Four flat bronze contacts, 0.2 mm thick, must be held as one insulated unit that stacks at 0.8 pitch in a connector; 2 million units a year are needed. Taking the pocket's front wall and the board's face as datum, the tails leave downward at 3.2, 5.4, 7.6 and 9.8 back; the traces, 0.4, 0.5, 0.6 and 0.6 wide, step 0.4 rearward between heights 1.2 and 2, rise, and leave forward at heights 5.4, 7.5, 17.9 and 20.0. The pocket's ceiling is 23 high at the front, rises 0.5 degrees rearward, and pushes the tails into the board; a metal plate stands at 12.5, and the front wall, 2.5 thick, has openings 0.8 wide and 0.97 high at heights 1.4 and 15.4. Signal pairs, formed with the next unit, should have 100 ohms.

I mould a plate 0.8 thick straight over the lead frame, so the stack's pitch comes from the plates themselves. The material is glass-filled PBT. It leaves only 0.3 over each face of the metal, which is thin for PBT, so filling has to be proved on first shots.

Solid plastic round the traces would pull the impedance down. Twelve slots, 1.2 wide, leave air along them, with bridges of 0.8 between slots in the same run. The mould also grips the contacts there, which keeps them from drifting.

The top edge follows the ceiling's 0.5 degrees, so the press force spreads along it rather than landing on a corner. The stepped feet of the traces lock into the plastic and pass that force to the tails.

Two keys, 1.0 high and 2.2 long with chamfered ends, press into the 0.97 openings. The back edge ends at 12.45, just clear of the metal plate.

The part in FreeCAD (millimetres):

```python
"""Wafer A.

x runs to the rear, and the pocket's front wall is at x = 50.5; z = 0 is the board's face, and y = 0 the middle of the plate.
"""

import math
import FreeCAD as App
import Part
from FreeCAD import Vector

T = 0.25  # thickness of the metal plate behind the wafer
PORT_H = 8.95
BAND, LENGTH = 7, 63.25
HEIGHT = 2 * (T + PORT_H) + BAND
MID = HEIGHT / 2
SIDES = (-1, 1)
CARD_Z = 2.75
CARDS = [MID + s * (BAND / 2 + CARD_Z) for s in SIDES]  # heights midway between the two lower traces and between the two upper ones, where they leave forward
CONTACT_PITCH = 0.8
ROWS = [(z, s) for z in CARDS for s in SIDES]  # (that height, below or above it), from the lowest trace up
BACK = LENGTH - T - 0.05
DRAFT = 0.5
WAFER_X, WAFER_Z = 50.5, (0.8, 23)
PEG_L, LEAD = 2.2, 0.15  # length of the keys; chamfer of their ends
WAFER_KEYS, WAFER_KEY_H = [(1.4, MID + 2.7), (3.2, MID - 2.7)], 1  # heights, by kind: each key has a slot of its own
CONTACT_T = 0.2  # strip of CuSn4: the longest contact has 30 milliohms
TRACE_W = (0.4, 0.5, 0.6, 0.6)  # by row: the more of it lies in air slots, the wider, for 100 ohms to a pair
AIR_W, AIR_L, BRIDGE = 1.2, 6, 0.8
BEAM_Z, ROOT_W = 1.05, 0.9
TAIL_X, TAIL_PITCH, STAGGER = 54.1, 2.2, 0.8
FOOT_Z, CORNER_CUT = (1.2, 2), 1  # the step to the tail, which locks it in the plastic; the bevel of a trace's corner


def extrude_both(wire, depth):
    """A plate with this outline in the plane y = 0, reaching depth to either side of it."""
    return Part.Face(wire).translated(Vector(0, -depth, 0)).extrude(Vector(0, 2 * depth, 0))


def block(x, z, length, height, depth):
    """A box centred on (x, z), reaching depth to either side of y = 0."""
    return Part.makeBox(length, 2 * depth, height, Vector(x - length / 2, -depth, z - height / 2))


def section(path, width, radius):
    """A band along a centre line, rounded at each corner."""
    points = [Vector(x, 0, z) for x, z in path]
    runs = [(b - a).normalize() for a, b in zip(points, points[1:])]
    normals = [Vector(-run.z, 0, run.x) for run in runs]
    bend = radius + width / 2

    def side(offset):
        """One long side: its start, three points of each corner's arc, its end."""
        outline = [points[0] + normals[0] * offset]
        for corner, a, b in zip(points[1:], normals, normals[1:]):
            turn = math.copysign(1, b.cross(a).y)
            centre = corner + (a + b) * (turn * bend / (1 + a.dot(b)))
            outline += [centre + n * (offset - turn * bend) for n in (a, (a + b).normalize(), b)]
        return outline + [points[-1] + normals[-1] * offset]

    left, right = side(width / 2), side(-width / 2)[::-1]
    edges = []
    last = right[-1]
    for outline in (left, right):
        edges.append(Part.LineSegment(last, outline[0]).toShape())
        last = outline[0]
        for i in range(1, len(outline) - 1, 3):
            start, middle, end = outline[i:i + 3]
            edges.append(Part.LineSegment(last, start).toShape())
            edges.append(Part.Arc(start, middle, end).toShape())
            last = end
        edges.append(Part.LineSegment(last, outline[-1]).toShape())
        last = outline[-1]
    return Part.Wire(edges)


def route(kind, row):
    """A trace's centre line, from the board to its beam. Both kinds run side by side and step opposite ways at the foot, so a pair's legs are equally long."""
    (z, s), x = ROWS[row], TAIL_X + row * TAIL_PITCH
    tail, beam = x + SIDES[kind] * STAGGER / 2, z + s * BEAM_Z
    return [(tail, 0), (tail, FOOT_Z[0]), (x, FOOT_Z[1]), (x, beam - CORNER_CUT), (x - CORNER_CUT, beam), (WAFER_X, beam)]


def make_contact(kind, row):
    """The part of a contact that lies in the plastic: its trace and the root of its beam."""
    path = route(kind, row)
    root = block(*path[-1], 2 * BRIDGE, ROOT_W, CONTACT_T / 2)  # the root keeps its depth into the plastic
    trace = extrude_both(section(path, TRACE_W[row], 0.3), CONTACT_T / 2)
    return trace.fuse(root).removeSplitter()


def air_slots(start, end):
    """Slots along a straight run of a trace, with a bridge between each two."""
    (x0, z0), (x1, z1) = start, end
    run = math.hypot(x1 - x0, z1 - z0)
    count = math.ceil(run / AIR_L)
    shares = [(i + 0.5) / count for i in range(count)]
    length = run / count - BRIDGE
    size = (AIR_W, length) if z1 != z0 else (length, AIR_W)
    slots = []
    for t in shares:
        slot = block(x0 + (x1 - x0) * t, z0 + (z1 - z0) * t, *size, CONTACT_PITCH)
        slots.append(slot.makeFillet(0.2, [e for e in slot.Edges if e.BoundBox.YLength > CONTACT_PITCH]))
    return slots


def make_wafer(kind):
    """A plate moulded over four contacts, one of each row; the mould grips them in the air slots."""
    low, high = WAFER_Z
    keys = []
    for z in WAFER_KEYS[kind]:
        key = block(WAFER_X, z, 2 * PEG_L, WAFER_KEY_H, CONTACT_PITCH / 2)
        keys.append(key.makeChamfer(LEAD, [e for e in key.Edges if e.BoundBox.XMax < WAFER_X - PEG_L + LEAD]))
    # its top follows the pocket's draft, and takes the force that presses the tails in
    top = high + (BACK - WAFER_X) * math.tan(math.radians(DRAFT))
    corners = [(WAFER_X, low), (BACK, low), (BACK, top), (WAFER_X, high), (WAFER_X, low)]
    outline = Part.makePolygon([Vector(x, 0, z) for x, z in corners])
    wafer = extrude_both(outline, CONTACT_PITCH / 2).multiFuse(keys).removeSplitter()
    for row in range(len(ROWS)):
        foot, rise, turn, (x, z) = route(kind, row)[2:]
        slots = air_slots(foot, rise)
        if row:
            slots += air_slots(turn, (x + 1.5 * BRIDGE, z))
        for slot in slots:
            wafer = wafer.cut(slot)
        wafer = wafer.cut(make_contact(kind, row))
    return wafer.removeSplitter()


result = make_wafer(0)
Part.show(result)
```
